Under the wooden base of a paper punch is a round well, 36 mm across, that collects slugs; it needs a cover that a finger can open over a bin, with no tools. The cover turns on a 2.85 mm wood screw, 32 mm from the well's centre, and a wave washer 0.5 mm thick when flat, under a 2.2 mm high head, gives the friction that keeps it shut. The base stands 5 mm above the table, and its nearest foot begins 71 mm from the screw. Only loose paper rests on the cover; 1,000 a year.

Five millimetres of height, less washer and screw head, leaves 2.3 mm, so the cover is flat sheet: 0.91 mm brass, laser cut and tumbled. That keeps the screw head 1.4 mm off the table.

The shape is a 62 × 42 mm plate with 20 mm corners, so its ends are nearly round. One end follows the well and overlaps it by 3 mm, enough to hold back paper.

It reaches 53 mm from the screw, well short of the feet, so it can turn freely. Behind the screw it extends only 9 mm. Swung half a turn, it clears the well by 5 mm and opens it fully.

The screw hole is 3.2 mm, loose enough to turn on the screw while the washer provides the drag.

CAD program (OpenSCAD, mm):

```openscad
// Slug cover.

$fn = 96;

PLATE_T = 0.91;
COVER_L = 62;
COVER_W = 42;
COVER_CORNER = 20;
COVER_ARM = 32;
COVER_HOLE = 3.2;
COVER_MIDDLE = COVER_ARM + (COVER_W - COVER_L) / 2;

module cover() {
    linear_extrude(PLATE_T)
        difference() {
            translate([COVER_MIDDLE, 0])
                offset(r = COVER_CORNER, $fn = 192)
                    square([COVER_L - 2 * COVER_CORNER, COVER_W - 2 * COVER_CORNER], center = true);
            circle(d = COVER_HOLE);
        }
}

cover();
```
